- Reinforces the nose of a quadcopter's 3 mm main deck from below and meets knocks before the deck does.
- Datum: aircraft centre, y toward the tail, so the nose is negative. z = 0 is the deck's underside.
- The deck's nose ends at y = -101 and is 39 mm wide at y = -85.
- It is weakened by a pocket down to a 1 mm floor, |x| < 7 and y = -97 to -81, and by two slots 2.2 mm wide at x = ±10.5, y = -97.6 to -91.4.
- M3 screws pass upward through both at (±15.6, -86) into standoffs.
- Worst load: the loaded aircraft, 35 N, tipped on to the front edge.
- The ground is at z = -13.
- 3,000 a year, used outdoors in dry weather; mass counts.

The deck is weakest round its pocket and slots, so the lip covers nearly all of that area and follows the deck's sides. Its front edge reaches y = -102.6 near x = ±11, which puts it 1.6 mm ahead of the deck when the nose meets a low, broad stone. In the middle the edge falls back only to y = -101.6, still about 0.6 mm ahead of the deck, so the lip meets a thin branch first there too. That is why the middle corner of the front outline lies at y = -101.5: with the corner at -100.5 the edge would fall back to -100.8, and over about 5 mm of width the deck would stand 0.2 mm ahead.

Tipped on its nose, the aircraft puts 35 N about 16.6 mm ahead of the screws, or 581 N·mm. Across the screw holes and the lip's own pocket the section modulus is about 14 mm³. That gives 42 MPa even if the deck helps with nothing, and 6061-T6 bears it easily at 2.5 mm thick.

The pocket, 22 x 12 mm and 1.5 mm deep, faces the deck and saves weight where it is hidden. The outline and two 3.2 mm holes are routed from plate, and the piece is anodised. The rear edge is cut back in the middle.

The part in FreeCAD (millimetres):

```python
"""Front lip. Here z = 0 is its own underside; its top, at z = 2.5, lies against the deck's underside."""

import math

import FreeCAD as App
import Part
from FreeCAD import Vector

FRONT_LIP_T = 2.5
M3_HOLE = 3.2
FRONT_POST = (15.6, -86)
# The middle corner keeps the whole front edge ahead of the deck's nose at y = -101
FRONT_LIP_EDGE = [(0, -101.5, 15), (12, -102.8, 3), (17.6, -96, 6), (19.9, -85, 5), (13, -77.3, 2.5), (3, -83, 5)]
POCKET_FLOOR = 1
FRONT_LIP_POCKET = [(11, -97.5, 2), (11, -85.5, 2)]


def pair(x, y):
    return [(x, y), (-x, y)]


def both_sides(half):
    """A whole outline from its half at +x."""
    return [*half, *[(-x, y, r) for x, y, r in reversed(half) if x]]


def outline(corners):
    """A face inside corners (x, y, radius)."""
    points = [Vector(x, y, 0) for x, y, r in corners]
    arcs = []
    for i, (x, y, radius) in enumerate(corners):
        corner = points[i]
        back = (points[i - 1] - corner).normalize()
        ahead = (points[(i + 1) % len(points)] - corner).normalize()
        half_angle = back.getAngle(ahead) / 2
        reach = radius / math.tan(half_angle)
        middle = corner + (back + ahead).normalize() * (radius / math.sin(half_angle) - radius)
        arcs.append((corner + back * reach, middle, corner + ahead * reach))
    edges = []
    for i, (start, middle, end) in enumerate(arcs):
        edges.append(Part.Arc(start, middle, end).toShape())
        edges.append(Part.LineSegment(end, arcs[(i + 1) % len(arcs)][0]).toShape())
    return Part.Face(Part.Wire(edges))


def pocket(half, thickness):
    """The room of a pocket in the top of a plate."""
    face = outline(both_sides(half)).translated(Vector(0, 0, POCKET_FLOOR))
    return face.extrude(Vector(0, 0, thickness - POCKET_FLOOR))


def holes(diameter, places, thickness):
    """Cylinders for round holes through a plate."""
    return [Part.makeCylinder(diameter / 2, thickness + 2, Vector(x, y, -1)) for x, y in places]


plate = outline(both_sides(FRONT_LIP_EDGE)).extrude(Vector(0, 0, FRONT_LIP_T))
for hole in holes(M3_HOLE, pair(*FRONT_POST), FRONT_LIP_T):
    plate = plate.cut(hole)
plate = plate.cut(pocket(FRONT_LIP_POCKET, FRONT_LIP_T))

result = plate
Part.show(result)
```
